Two 5.25-inch drives stand on edge side by side in a server case, and this part forms the left wall and roof around them. From the case's centre plane (x), rack ears' front face (y) and underside (z), a lower part gives the right wall (inner face x = 205.8) and floor (top z = 11.2), with lugs left of x = 117 at y = 56 and 125. The drives are 146 high and 41.3 thick, bases to the left, and centred on x = 140.3 and 183.7, with M3 side holes 79.2 apart, 10 and 21.8 from their base, the front ones at y = 76.5; the lower part's seats hold them at z = 12.9. The left wall must also take 3.5-inch and 2.5-inch drives, together about 20 N; the front wall ends at y = 26.2, the cover is at z = 174.8 and a mainboard's edge at x = 100.3. Two brackets for one more 2.5-inch drive are riveted to the outside of the left wall at y = 110.5 and 160.5, z = 33 and 125, with the rivet heads flush inside. A cover for each empty bay is screwed under the roof with M3 at y = 35, 12 either side of the drive's centre. A strip behind the front wall hangs down to z = 163 and reaches back to y = 36.2 just under the cover. Yearly need: 3,000.

Roof and left wall come from one punched sheet of galvanised steel, 1.2 thick, folded along three lines. It runs from y = 26.6 to 191. A lip turned up at the roof's right edge lies against the lower part's wall for two rivets. Two tabs 14 wide, turned out at the foot of the left wall, lie on the lugs for two more, clear of the mainboard.

The roof's inner face is at 161.2. Four pads are pressed down 1.7 from it, to 159.5. Together with the seats at 12.9 they leave 146.6 for a 146 drive, so it slides in with 0.6 of play and is gripped only where it is screwed. A slot across each pad reaches both rows of side holes.

The left wall has fourteen 3.7 holes for the smaller drives. Their patterns differ too much for shared slots, and punched holes add little work.

The model, in FreeCAD:

```python
"""Cage top. Left wall and top of the drive cage."""

import math

import FreeCAD as App
import Part
from FreeCAD import Vector

H = 176
T = 1.2                                   # shell sheet; every inside radius is one thickness
WALL = 25                                 # front face of the front wall
BACK = WALL + T                           # its rear face, where the body starts
DECK = H - T                              # top of the ledges under the cover
RELIEF = 2                                # slit beside a flange
CAGE_X, CAGE_Y, CAGE_Z = (117, 207), (BACK + 0.4, 191), (10, 162.4)
BAY_W = 43
BAY_X = [sum(CAGE_X) / 2 + s * (BAY_W + 0.4) / 2 for s in (-1, 1)]
BAY_PADS = [(x - 4.75, y) for x in BAY_X for y in (76.5, 76.5 + 79.2)]
PAD, PAD_H = (16, 20), 1.7
CAGE_TABS = (56, 125)
SSD_HOLES = (76.6, 61.72)
SSD_Y = 135.5
SSD_Z = 79
DISK_Y, DISK_Z = 78, 155                  # front upper hole of a 3.5-inch drive
DRIVE_HOLES = ([(DISK_Y + dy, DISK_Z - dz) for dy in (0, 31.75, 76.2) for dz in (0, 95.25)]       # 3.5-inch drive, SFF-8301
               + [(y, z - dz) for y in (88, 88 + SSD_HOLES[0]) for z in (149.5, 79) for dz in (0, SSD_HOLES[1])])

CAGE_TOP_RIVETS = [(y, CAGE_Z[1] + 5.6) for y in (55, 175)]
CAGE_TAB_RIVETS = [(CAGE_X[0] - 7, y) for y in CAGE_TABS]
BRACKET_RIVETS = [(SSD_Y + y, SSD_Z + z) for z in (-46, 46) for y in (-25, 25)]
BAY_SCREWS = [(x + dx, 35) for x in BAY_X for dx in (-12, 12)]
SINK_RIVET = (6, 3.3, 120)
RIVET_HOLE = 3.4                          # on the blind side


def fold(ys, outline, bends):
    """Sheet bent at right angles, from its sharp outline in x and z; bends are pairs of inner and outer corners."""
    start, end = ys
    points = [Vector(x, start, z) for x, z in outline]
    body = Part.Face(Part.makePolygon(points + points[:1])).extrude(Vector(0, end - start, 0))
    for inner, outer in bends:
        for (x, z), radius in ((inner, T), (outer, 2 * T)):
            corner = Vector(x, (start + end) / 2, z)
            edge = min(body.Edges, key=lambda e: e.CenterOfMass.distanceToPoint(corner))
            body = body.makeFillet(radius, [edge])
    return body


def block(xs, ys, zs):
    size = [b - a for a, b in (xs, ys, zs)]
    return Part.makeBox(*size, Vector(xs[0], ys[0], zs[0]))


def about(middle, width):
    return middle - width / 2, middle + width / 2


def slot(x, y, z, length, width, depth):
    """Slot along x, cut down from z."""
    r = width / 2
    a = length / 2 - r
    outline = Part.Wire([
        Part.LineSegment(Vector(x - a, y - r, z), Vector(x + a, y - r, z)).toShape(),
        Part.Arc(Vector(x + a, y - r, z), Vector(x + a + r, y, z), Vector(x + a, y + r, z)).toShape(),
        Part.LineSegment(Vector(x + a, y + r, z), Vector(x - a, y + r, z)).toShape(),
        Part.Arc(Vector(x - a, y + r, z), Vector(x - a - r, y, z), Vector(x - a, y - r, z)).toShape(),
    ])
    return Part.Face(outline).extrude(Vector(0, 0, -depth))


(left, right), (low, high) = CAGE_X, CAGE_Z

cage = fold(
    CAGE_Y,
    [
        (right - 2 * T, DECK - 1.8), (right - 2 * T, high), (left, high), (left, low + T + 0.3),
        (left + T, low + T + 0.3), (left + T, high - T), (right - T, high - T), (right - T, DECK - 1.8),
    ],
    [
        ((right - 2 * T, high), (right - T, high - T)),
        ((left + T, high - T), (left, high)),
    ],
)
cage = cage.cut(block((right - 4.6, right), (CAGE_Y[0], 44), (high - T, DECK)))

for y in CAGE_TABS:
    tab = fold(
        about(y, 14),
        [
            (left + T, low + 6), (left + T, low + T), (left - 13, low + T),
            (left - 13, low + 2 * T), (left, low + 2 * T), (left, low + 6),
        ],
        [((left, low + 2 * T), (left + T, low + T))],
    )
    cage = cage.cut(block((left, left + T), about(y, 14 + 2 * RELIEF), (low, low + 4.6))).fuse(tab)

# Pads with a slot for the M3 side holes of a 5.25-inch drive, 10 and 21.8 above its base.
# A flat top raised on walls of 45 degrees
punch = block(about(0, PAD[1] + 2 * PAD_H), about(0, PAD[0] + 2 * PAD_H), (-PAD_H, T / 2))
punch = punch.makeFillet(PAD_H + 0.5, [e for e in punch.Edges if e.BoundBox.ZLength > PAD_H])
punch = punch.makeChamfer(PAD_H, [e for e in punch.Edges if e.BoundBox.ZMax < -PAD_H / 2])
for x, y in BAY_PADS:
    cage = cage.fuse(punch.translated(Vector(x, y, high - T))).cut(punch.translated(Vector(x, y, high)))

across, down = Vector(-1, 0, 0), Vector(0, 0, -1)
wall = left + T
flange = right - T
tabs = low + 2 * T

sink, hole, cone = SINK_RIVET
cuts = [Part.makeCylinder(3.7 / 2, T, Vector(wall, y, z), across) for y, z in DRIVE_HOLES]
cuts += [slot(x, y, high, 11.8 + 3.4, 3.4, 5) for x, y in BAY_PADS]
cuts += [Part.makeCylinder(RIVET_HOLE / 2, T, Vector(flange, y, z), across) for y, z in CAGE_TOP_RIVETS]
cuts += [Part.makeCylinder(RIVET_HOLE / 2, T, Vector(x, y, tabs), down) for x, y in CAGE_TAB_RIVETS]
cuts += [Part.makeCylinder(4 / 2, T, Vector(x, y, high), down) for x, y in BAY_SCREWS]
for tool in cuts:
    cage = cage.cut(tool)

sink_depth = sink / 2 / math.tan(math.radians(cone / 2))
for y, z in BRACKET_RIVETS:
    cage = cage.cut(Part.makeCylinder(hole / 2, T, Vector(wall, y, z), across))
    cage = cage.cut(Part.makeCone(sink / 2, 0, sink_depth, Vector(wall, y, z), across))

result = cage.removeSplitter()
Part.show(result)
```
